The upper end of a vacuum interrupter is a metal can that joins its ceramic body to the bellows round the moving stem. Heights are from the ceramic's end face.

- Ceramic: an alumina ring, 52 mm outside, 42 mm bore, edges chamfered 0.4 mm. The joint is made in a furnace and must stay vacuum-tight as it cools.
- Bellows: 32 mm outside, 23 mm inside. Its top is sealed to the underside of the can's closed end, at height 29.2 mm.
- A cup 37.1 mm across moves inside with the stem and must not touch.
- A stem guide 21.9 mm across passes through the closed end. Its seat, a 38 mm ring, stands on top.
- From height 13.4 to 25.4 mm the can sits in a 42.5 mm hole.
- Vacuum inside; outside, oil at 100 °C and at up to 3 bar in a fault.
- 1,800 a year.

The ceramic joint chooses the metal. Kovar shrinks from the brazing heat much as alumina does, so the joint isn't torn as it cools. The can is spun from 0.8 mm sheet, which suits a deep round shell at 1,800 a year.

Its flange is as wide as the ceramic, 52 mm. Between the flange's bend and the ceramic's chamfer, a flat ring 3.2 mm wide remains for the braze.

The bore of 40 mm leaves 1.45 mm round the moving cup. Outside, the wall measures 41.6 mm and enters its 42.5 mm hole with 0.45 mm all round. The height of 30 mm puts the inner face of the closed end at the bellows' top.

The hole there is 22.5 mm. It clears the guide and still lies inside the bellows' 23 mm, so the bellows' whole end has metal to seal on.

In a fault the wall carries 3 bar of oil and 1 bar of vacuum: 0.4 × 20.8 / 0.8 = 10.4 MPa.

The model, in OpenSCAD:

```openscad
// Bellows can, drawn upside down: the closed end's outer face is at z = 0,
// and the flange meets the ceramic at z = 30.

$fn = 96;

SHELL_T = 0.8;     // of the sheet
SHELL_BEND = 1.6;
CERAMIC_D = 52;
CAN_BORE = 40;
CAN_H = 30;
GLAND_BORE = 22;

hole = GLAND_BORE + 0.5;
bore = CAN_BORE;
height = CAN_H;

inner = bore / 2;
outer = bore / 2 + SHELL_T;
wide = SHELL_BEND + SHELL_T;

// Centres of the bends, as (radius, height)
floor_bend = [inner - SHELL_BEND, wide];
flange_bend = [outer + SHELL_BEND, height - wide];

// Points of a quarter arc, from one angle to the other
function arc(centre, radius, from, to, steps = $fn / 4) =
    [for (i = [0:steps])
        let (a = from + (to - from) * i / steps)
        centre + radius * [cos(a), sin(a)]];

// Half a section as (radius, height), to be revolved about z.
module section() {
    polygon(concat(
        [[hole / 2, 0]],
        arc(floor_bend, wide, -90, 0),
        arc(flange_bend, SHELL_BEND, 180, 90),
        [[CERAMIC_D / 2, height - SHELL_T], [CERAMIC_D / 2, height]],
        arc(flange_bend, wide, 90, 180),
        arc(floor_bend, SHELL_BEND, 0, -90),
        [[hole / 2, SHELL_T]]
    ));
}

rotate_extrude() section();
```
